- Rear corner post in the base frame of a 2000 kg die bonder. It passes the load of a bearer, on which air springs stand, down to a levelling foot.
- Datum: centre of the post's lower end; x to the rear, y outward, z up.
- Below: foot plate 115 x 115 mm. The foot's M16 stud rises 10 mm above it, on the datum axis.
- Above: bearer with its underside at z 380; its edges lie at x 40 and y 40.
- Front, at x -40: an 80 x 80 mm steel tube, z 0 to 80.
- Inner side, at y -40: two 80 x 80 mm tubes, z 0 to 80 and 300 to 380.
- Load: 9.8 kN down (half the machine, if it rocks on two diagonal feet), acting 45 mm inboard of the axis.
- Room: the cabinet wall stands at y 78.
- Dry cleanroom; 24 a year.

The post is a plain strut with tubes welded to two of its sides, so I make it from square tube, 80 x 80 x 4 mm, sawn to 380 mm. S235 welds readily to the rest of the frame.

The 80 mm side gives each joining tube a face as wide as itself and brings the outer faces flush with the bearer's edges. The hollow leaves room for the foot's stud.

Strength is no concern. Compression is 9.8 kN / 1170 mm² = 8 MPa. The 45 mm offset adds 9.8 kN x 45 mm / 28 000 mm³ = 16 MPa. Together that is 24 MPa, against a yield strength of 235 MPa.

A 5 mm vent hole goes through the rear wall, 40 mm above the foot, where no neighbour covers it.

CAD program (build123d, mm):

```python
"""Rear leg."""

from build123d import *

UP = (0, 0, 1)
DOWN = (0, 0, -1)
FRONT = (-1, 0, 0)
REAR = (1, 0, 0)
LEFT = (0, 1, 0)


def pm(half, middle=0):
    return (middle - half, middle + half)


SKIRT_Z = 80
TUBE_VENT = 5
TUBE = 80
TUBE_WALL = 4
TUBE_CORNER = 1.5  # outer radius of hollow sections, in walls
BEARER_Z = 460
CUT = Mode.SUBTRACT


def span(size):
    return tuple(sorted(size)) if isinstance(size, tuple) else pm(size / 2)


def sketch_plane(along, at):
    return {"x": (Plane.YZ.offset(at), REAR), "y": (Plane.XZ.offset(-at), LEFT), "z": (Plane.XY.offset(at), UP)}[along]


def draw(sketch, corners):
    """Sketches an outline; a corner's third number is its radius."""
    Polygon(*[c[:2] for c in corners], align=None)
    for c in corners:
        if len(c) > 2 and c[2] > 0:
            fillet(sketch.vertices().sort_by_distance((c[0], c[1], 0))[0], c[2])


def prism(corners, size, along="z", mode=Mode.ADD):
    """Extrudes an outline."""
    start, end = span(size)
    plane, way = sketch_plane(along, start)
    with BuildSketch(plane) as outline:
        draw(outline, corners)
    extrude(outline.sketch, end - start, dir=way, mode=mode)


def pad(x, y, z, r=0, along="z", mode=Mode.ADD):
    """Extrudes a rectangle with corners of radius r."""
    sizes = {"x": x, "y": y, "z": z}
    length = sizes.pop(along)
    (u0, u1), (v0, v1) = map(span, sizes.values())
    prism([(u0, v0, r), (u1, v0, r), (u1, v1, r), (u0, v1, r)], length, along, mode)


def pocket(x, y, z, r=0, along="z"):
    pad(x, y, z, r, along, CUT)


def tube(x, y, z, wall, along):
    pad(x, y, z, TUBE_CORNER * wall, along)
    inside = [s if axis == along else (span(s)[0] + wall, span(s)[1] - wall) for axis, s in zip("xyz", (x, y, z))]
    pocket(*inside, wall / 2, along)


def bosses(d, points, length, way=UP, mode=Mode.ADD):
    with Locations(*[Plane(p, z_dir=way).location for p in points]):
        Cylinder(d / 2, length, align=(Align.CENTER, Align.CENTER, Align.MIN), mode=mode)


def holes(d, points, depth, way=DOWN):
    bosses(d, points, depth, way, CUT)


with BuildPart() as part:
    tube(TUBE, TUBE, (0, BEARER_Z - SKIRT_Z), TUBE_WALL, "z")
    holes(TUBE_VENT, [(TUBE / 2, 0, TUBE / 2)], TUBE_WALL, FRONT)

result = part.part
```
